- Shuts the front end of a forklift leg, stops the carriage that rolls inside it, and carries a scanner's guard.
- Datum: X from the leg's front end, Y from the truck's middle, Z from the floor (mm).
- Leg plate: Y 510 to 535, with M10 threads in its end at Y 522.5, Z 252 and 288.
- Rubber buffer with an M8 stud 11 long, facing back, at Y 471, Z 270.
- The scanner hangs below: its top is at Z 183 and its front at X 58. The guard, a 10 mm plate 84 wide from Z 108 to 235, covers it from the front and may not pass X 75.
- Keep between Y 445 and 538.
- Load: 8.8 kN backward on the guard, at worst on its lower edge, when the truck drives into something.
- One for each leg, left and right: 400 a year.

The guard has to stand just ahead of the scanner, so the nose is a solid block 60 long: the guard's back is then at X 60, 2 clear of the scanner. Sawn S355 flat bar, 80 wide and 118 high, needs only drilling and tapping, and the guard welds straight to it.

The block starts at Z 187, 4 above the scanner. A push of 8.8 kN at Z 108 tips it about that lower edge with 8.8 x 79 = 695 N·m. The upper screw then takes 695,000 x 101 / (65² + 101²) = 4.9 kN, which is little for an M10. Both screw heads lie above the guard, so the nose comes off with the guard on it.

The buffer's M8 thread is cut 14 deep in both faces. Turned round, the same block fits the other leg, and one drawing covers all 400.

CAD program (OpenSCAD, mm):

```openscad
// Leg nose. Shuts the rail's front end. Either face takes the buffer, so that it serves both legs.
//
// Here x starts at the block's middle, 30 ahead of the leg's front end; y and z are the brief's.

$fn = 96;

SIDES = [-1, 1];
PITCH = 1.25;    // M8
CLEARANCE = 11;  // M10
CHANNEL_W = 60;
CHANNEL_T = 18;
LEG_T = 25;
RAIL_Y = 450;  // flange tips: 900 between the legs
LEG_Y = RAIL_Y + CHANNEL_W;
RAIL_Z = 270;
END_Z = 187;
END_TOP = 305;
END_Y = LEG_Y + LEG_T / 2;
END_BOLTS = [252, 288];
BUFFER_Y = RAIL_Y + (CHANNEL_W - CHANNEL_T) / 2;
SCANNER_Y = 492;
NOSE_L = 60;
NOSE_W = 80;
EPS = 0.01;


// A hole down from the origin, open at the top.
module drilled(d, depth) {
    translate([0, 0, -depth])
        cylinder(d = d, h = depth + EPS);
}

// Blind threads, with the core drilled three pitches deeper.
module tapped(size, depth, pitch) {
    drilled(size, depth);
    drilled(size - pitch, depth + 3 * pitch);
}

module block(x0, x1, y0, y1, z0, z1) {
    translate([x0, y0, z0])
        cube([x1 - x0, y1 - y0, z1 - z0]);
}

module nose() {
    difference() {
        block(-NOSE_L / 2, NOSE_L / 2, SCANNER_Y - NOSE_W / 2, SCANNER_Y + NOSE_W / 2, END_Z, END_TOP);

        for (z = END_BOLTS)
            translate([NOSE_L / 2, END_Y, z])
                rotate([0, 90, 0])
                    drilled(CLEARANCE, NOSE_L + EPS);

        for (k = SIDES)
            translate([k * NOSE_L / 2, BUFFER_Y, RAIL_Z])
                rotate([0, k * 90, 0])
                    tapped(8, 14, PITCH);
    }
}

nose();
```
